Our robot may swing a little more than a full turn. A lever on the fixed base has to be thrown over by a dog on the turning column, and then stop it. Please design that lever; we need 300 a year.

Datum: the pivot pin, 25 × 95 mm, which points outward from the robot. It runs through an upright web, 30.8 mm thick at the pin. The lever rests at 35° to either side, on its rubber pad. Behind the web, toward the column, cheeks catch its steel 3.6° further on, from 36 to 80 mm along the lever from the pin. The dog passes from 1 to 60 mm behind the web, its lower edge 143 mm above the pin. The turning bearing housing leaves 60 mm of room behind the web. Elsewhere in its turn, the column's horn sweeps past 204 mm above the pin. In front, a rubber pad is held by an M8 screw 100 mm above the pin.

A runaway brings 5.9 kJ. The lever may be ruined, but column and base must never see more than 115 kN.

The lever is a fuse: it has to bend before the castings suffer. That calls for a ductile steel, so I mill it from S355. The standard sets only a minimum yield, so each batch has to be measured. A hard steel could crack or pass on too much force.

It is a fork over the web. The rear leg, 45 mm thick and 40 mm wide, is met by both the dog and the cheek, so the blow does not pry the lever off its pin. It leaves 15 mm to the turning housing. In front runs a 20 mm bar for the pad, with the M8 thread. A 40 mm bridge joins the two at the top, 225 mm above the pin, high enough for the dog to throw it over. At rest the lever leans, and stays 8 mm under the horn.

The pin's hole is reamed through both legs, and an M8 set screw holds the pin. As drawn, the lever does not stop a runaway. At the least yield of 345 MPa the rear leg bends at 45 × 40² / 4 × 345 = 6.2 kN m; the dog's edge presses 87 mm beyond the cheek, so that is 71 kN. The bridge drags the front bar along, which bends too once its rubber is crushed, and adds up to 20 × 40² / 4 × 345 = 2.8 kN m. Together that is up to 9.0 kN m, or 103 kN. Once the leg has bent 26°, the dog slips over its top, and at most 4.1 of the 5.9 kJ are taken. A stronger leg alone is no cure: at 87 mm, 115 kN allow 10 kN m, which makes 4.5 kJ in 26°.

Nor is a longer lever: at 235 mm from its pin it would already touch the horn, and even there it would hold the dog for only 28°, which makes 4.8 kJ. I find no cure within the brief, so the lead engineer has to choose before the lever is made.

Either way, I would take only steel measured at 345 to 385 MPa. Leg and front bar together then bend at 9 to 10 kN m, and 10 kN m is 115 kN at the dog's edge.

- A taller column: to take 5.9 kJ at 9 kN m, the dog must hold the lever through 38°, and the lever must reach 340 mm from its pin. At rest it then stands 290 mm high, so the horn and all else that turns above it must rise to at least 298 mm above the pin, and to 349 mm beside the dog, where the lever passes upright.
- A slower robot: lever and column keep their shape, and the column turns more slowly, so that a runaway brings at most 4.1 kJ. If that is all energy of motion, it costs a sixth of the top speed. A runaway may ignore a limit set in the robot's program, so a separate, safety-rated speed monitor must cut the drive early enough to keep to the 4.1 kJ.

I would slow the robot, which needs no new casting. For both, a bending test must still show that the front bar adds its full 2.8 kN m, and that the force stays below 115 kN while the steel hardens.

The model, in build123d:

```python
"""Stop lever. A fork over the bracket's web. In an overrun the column's dog bends it over the cheeks, and it is then replaced.
The pin's axis is Z, which points outward; Y is up, and z = 0 is the back of the front bar."""

from types import SimpleNamespace as Sizes
from build123d import *

PITCH = {3: 0.5, 4: 0.7, 5: 0.8, 6: 1, 8: 1.25, 10: 1.5, 12: 1.75, 16: 2, 18: 1.5, 20: 2.5, 24: 3}
STOP = Sizes(z=250, w=260, below=190, web=26, plate=48, boss=5, swing=35, wide=40, bar=20, inner=45, top=225, bridge=40, pin=25, dowel=30, play=0.1, pad=64, pad_y=(35, 165), pad_h=78, cheek=(36, 80), give=5,
             screws=((-95, -70), (95, -70), (-95, -160), (95, -160)), dowels=((-100, -115), (100, -115)), fixture=((-45, -60), (45, -60), (0, -165)))
DOWN = (Align.CENTER, Align.CENTER, Align.MAX)
FLIP = Rot(180, 0, 0)
SIDE = Plane.YZ.location
FEATURES = []  # the machined features of the piece in hand, in order


def on(z, points=((0, 0),), down=False):
    """Places on the face at z, which looks up or down."""
    return [Pos(x, y, z) * (FLIP if down else Pos()) for x, y in points]


def outline(points):
    """A polygon; a third number rounds that corner."""
    face = Face(Wire.make_polygon([p[:2] for p in points]))
    for x, y, r in (p for p in points if len(p) > 2):
        face = face.fillet_2d(r, [face.vertices().sort_by_distance((x, y, 0))[0]])
    return face if face.normal_at().Z > 0 else -face


def place(shape, places, mode=Mode.ADD):
    add([shape.moved(at) for at in places], mode=mode)


def prism(face, z0, z1, at=Pos(), mode=Mode.ADD):
    place(Solid.extrude(Pos(0, 0, z0) * face, (0, 0, z1 - z0)), [at], mode)


def note(kind, places, **sizes):
    FEATURES.append(Sizes(kind=kind, places=list(places), **sizes))


def drill(places, d, depth, through=True, kind="drill", pitch=0):
    note(kind, places, d=d, depth=depth, through=through, pitch=pitch)
    with Locations(*places):
        Cylinder(d / 2, depth, align=DOWN, mode=Mode.SUBTRACT)


def tap(places, d, depth, through=False, pitch=None):
    drill(places, d, depth, through, "tap", pitch or PITCH[d])


def ream(places, d, depth, through=True):
    drill(places, d, depth, through, "ream")


def radial(r, z, angles):
    return [Rot(0, 0, a) * Pos(r, 0, z) * Rot(0, 90, 0) for a in angles]


def cut_out(face, z0, z1, at=Pos()):
    """An outline milled from a block."""
    note("contour", [at * Pos(0, 0, z1)], face=face, depth=z1 - z0)
    prism(face, z0, z1, at)


LEVER_BACK = -(STOP.web + STOP.boss) - STOP.inner
LEVER_LOCK, = radial(20, LEVER_BACK + STOP.inner / 2, (270,))  # a set screw on the pin

s, slot = STOP, LEVER_BACK + STOP.inner
with BuildPart() as lever:
    cut_out(outline([(-20, 0, 2), (s.top - s.bridge, 0, 12), (s.top - s.bridge, slot, 12), (-20, slot, 2), (-20, LEVER_BACK, 4), (s.top, LEVER_BACK, 4), (s.top, s.bar, 14), (-20, s.bar, 4)]), -s.wide / 2, s.wide / 2, SIDE)
    ream(on(s.bar), s.pin, s.bar - LEVER_BACK)
    tap([LEVER_LOCK], 8, 9, True)
    tap(on(s.bar, [(0, sum(s.pad_y) / 2)]), 8, 16)

result = lever.part
```
